Design the fixed core of a drone's lift motor. It carries the windings outside and the rotor's bearings inside. Datum: centre of its underside, z up, mm.
- It sits in a round pocket, 32.3 across and 4.5 deep, on a metal plate. Four M3 screws on a 25 circle come from below and reach 4 into it.
- Stator: bore 15, 6 high, bonded on with its lower face at z 12. The coils hang down to z 8, outside radius 13.
- Two 685 bearings, 5×11×5. The shaft's collar rests on the upper one at z 18.5; a clip pulls up on the lower one at z 0.
- Three motor leads pass down at x −11.2 through a 5 mm rubber seal.
- 17.5 N upward, 0.4 N m peak, 8,100 rpm, heat from the coils.
- 600 a year.

Everything here is round and must share one axis, so I turn it from 6061 bar, which also leads the coils' heat down to the plate. Screw and lead holes are drilled in a jig afterwards.

The flange is 32 mm across and 4.5 mm thick: it fills the pocket and gives the screws their full 4 mm of thread. A 17 mm neck rises to a shoulder at z 12, where the stator sits, and passes well inside the coils. Above it a 14.96 mm spigot leaves a thin glue film in the 15 mm bore. The peak torque loads that bond with only about 0.2 MPa.

The bearings press into 10.99 mm seats, one at each end, 13.5 mm apart between centres. The 9.5 mm bore between them leaves shoulders. The clip's upward pull thus goes from the lower bearing straight into metal, and no press fit has to hold the thrust.

CAD program (CadQuery, mm):

```python
"""Motor base."""

from math import sqrt
import cadquery as cq

EDGE_BREAK = 0.3
GLUE_GAP = 0.02
FLANGE_D, FLANGE_T, MOTOR_PCD, PHASE_X, PHASE_HOLE = 32, 4.5, 25, -11.2, 5  # four M3 on a 25 circle
NECK_D = 17
STATOR_Z = 12
STATOR_BORE = 15
BASE_H, BASE_BORE, BASE_SEAT = 18.5, 9.5, 10.99
BEARING_W = 5


def square(pitch, y=0):
    return [(i * pitch / 2, y + j * pitch / 2) for j in (-1, 1) for i in (-1, 1)]


MOTOR_SCREWS = square(MOTOR_PCD / sqrt(2))

seat = cq.Workplane("XY").circle(BASE_SEAT / 2).extrude(BEARING_W)
screws = cq.Workplane("XY").pushPoints(MOTOR_SCREWS).circle(3 / 2).extrude(FLANGE_T)
phase = cq.Workplane("XY").center(PHASE_X, 0).circle(PHASE_HOLE / 2).extrude(FLANGE_T)

base = (
    cq.Workplane("XY")
    .circle(FLANGE_D / 2)
    .extrude(FLANGE_T)
    .union(cq.Workplane("XY").circle(NECK_D / 2).extrude(STATOR_Z))
    .union(cq.Workplane("XY").circle(STATOR_BORE / 2 - GLUE_GAP).extrude(BASE_H))
    .cut(cq.Workplane("XY").circle(BASE_BORE / 2).extrude(BASE_H))
    .cut(seat)
    .cut(seat.translate((0, 0, BASE_H - BEARING_W)))
    .faces("<Z or >Z")
    .edges()
    .chamfer(EDGE_BREAK)
    .cut(screws)
    .cut(phase)
)

result = base
```
